Core of the piston in a 6 mm air cylinder, screwed to the rod's end. Datum: its front face, which clamps a washer to the rod with 200 N over a ring from 2.25 to 2.99 mm.

- From the rod: a 2.08 mm spigot to 0.7 mm, a 1.5 mm neck to 1.3 mm, and an M2 x 0.4 stud to 4.3 mm.
- It carries, from the front, a ring magnet (5.5 x 3.5 x 2 mm, all ±0.1, brittle, glued) and a pressed-on guide ring (bore 3.32 mm, 1.2 mm wide). The core itself must stay off the bore.
- Behind them sits a piston seal, 6 x 4 x 1.2 mm.
- The rear face lands on a soft ring, 5.3 mm outside and 2.8 mm inside, with 85 N.
- No air may pass from one side to the other, at up to 12 bar.
- At most 7 mm long, light, and not magnetic. 10,000 a year.

Air could creep along the thread, so the hub is a blind nut. The core hole stops at 5.5 mm and leaves a 0.6 mm floor in a length of 6.1 mm. No seal is needed between hub and rod.

It is turned in 6061-T6, which is light and leaves the magnet's field alone. Boss, pilot, thread and seal groove are cut in one chucking, so the seal runs true to the rod. A 2.1 mm pilot bore fits the rod's spigot with 0.02 mm of play.

The boss is 3.35 mm across, which clears the magnet's bore even at its smallest. It is 3.4 mm long: 1.2 for the guide ring, 2 for the magnet and 0.2 of play, so the clamp goes through the boss and not through the brittle magnet.

Behind it the hub is 5.7 mm across, 0.15 mm off the bore all round. The seal groove is 4 mm in diameter and 1.4 mm wide.

The part in build123d (millimetres):

```python
"""Piston hub."""

from build123d import *

BORE = 6
EDGE = 0.1  # broken edges of the turned pieces
LEAD = 0.3  # length of the lead-ins
TAP_LEAD, TAP_ROOM = 1.5, 1.5  # pitches: the chamfer of a form E bottoming tap, and the core under its tip
STUD_D, STUD_PITCH, STUD_LENGTH = 2, 0.4, 3  # M2 (ISO 261), tightened to 0.08 N m with thread locker
RELIEF_WIDTH = 0.6
PILOT_D = 2.1
PILOT_LENGTH = 0.7
MAGNET_BORE = 3.5
MAGNET_THICK = 2
MAGNET_PLAY, MAGNET_END_PLAY = 0.15, 0.2  # for the magnet's +-0.1, filled with adhesive; it carries no clamp and no blow
GUIDE_RING_WIDTH = 1.2
BOSS_D, BOSS_LENGTH = MAGNET_BORE - MAGNET_PLAY, MAGNET_END_PLAY + MAGNET_THICK + GUIDE_RING_WIDTH
HUB_D, HUB_LAND = BORE - 0.3, 0.65  # clear of the bore, so only the ring guides
HUB_GROOVE_D, HUB_GROOVE_WIDTH = 4, 1.4
HUB_GROOVE_START = BOSS_LENGTH + HUB_LAND
HUB_LENGTH = HUB_GROOVE_START + HUB_GROOVE_WIDTH + HUB_LAND
PILOT_DEPTH = PILOT_LENGTH + RELIEF_WIDTH / 2
HUB_THREAD = PILOT_LENGTH + RELIEF_WIDTH + STUD_LENGTH + TAP_LEAD * STUD_PITCH
HUB_CORE = HUB_THREAD + TAP_ROOM * STUD_PITCH
ON_FACE = (Align.CENTER, Align.CENTER, Align.MIN)


def round_section(d, start, end, mode=Mode.ADD):
    """A diameter between two places on the axis."""
    with Locations((0, 0, start)):
        Cylinder(d / 2, end - start, align=ON_FACE, mode=mode)


def ring(*corners, mode=Mode.ADD):
    """Revolves a half section, given as (diameter, z)."""
    revolve(Face(Wire.make_polygon([(d / 2, 0, z) for d, z in corners])), Axis.Z, mode=mode)


def groove(outside_d, bottom_d, start, width):
    ring((bottom_d, start), (outside_d + 1, start), (outside_d + 1, start + width), (bottom_d, start + width), mode=Mode.SUBTRACT)


def lead_in(d, z, run, rise=EDGE):
    """Tapers the end of the diameter d at z over the length run, which counts along Z."""
    ring((d - 2 * rise, z), (d + 1, z), (d + 1, z + run), (d, z + run), mode=Mode.SUBTRACT)


def mouth(d, z, run, rise=EDGE):
    """Flares the mouth of the bore d at z over the length run, which counts along Z."""
    ring((0, z), (d + 2 * rise, z), (d, z + run), (0, z + run), mode=Mode.SUBTRACT)


def rims(piece, *places):
    """The circular edges at the given (diameter, z)."""
    circles = piece.edges().filter_by(GeomType.CIRCLE)
    return [e for e in circles if any(abs(2 * e.radius - d) < 1e-4 and (e.arc_center - Vector(0, 0, z)).length < 1e-4 for d, z in places)]


with BuildPart() as hub:
    round_section(BOSS_D, 0, BOSS_LENGTH)
    round_section(HUB_D, BOSS_LENGTH, HUB_LENGTH)
    groove(HUB_D, HUB_GROOVE_D, HUB_GROOVE_START, HUB_GROOVE_WIDTH)
    lead_in(BOSS_D, 0, LEAD)
    lead_in(HUB_D, HUB_LENGTH, -LEAD)
    chamfer(rims(hub, (HUB_D, BOSS_LENGTH)), EDGE)
    # Pilot, thread and blind core
    round_section(PILOT_D, 0, PILOT_DEPTH, Mode.SUBTRACT)
    round_section(STUD_D, 0, HUB_THREAD, Mode.SUBTRACT)
    round_section(STUD_D - STUD_PITCH, 0, HUB_CORE, Mode.SUBTRACT)
    mouth(PILOT_D, 0, LEAD / 2, EDGE / 2)

result = hub.part
```
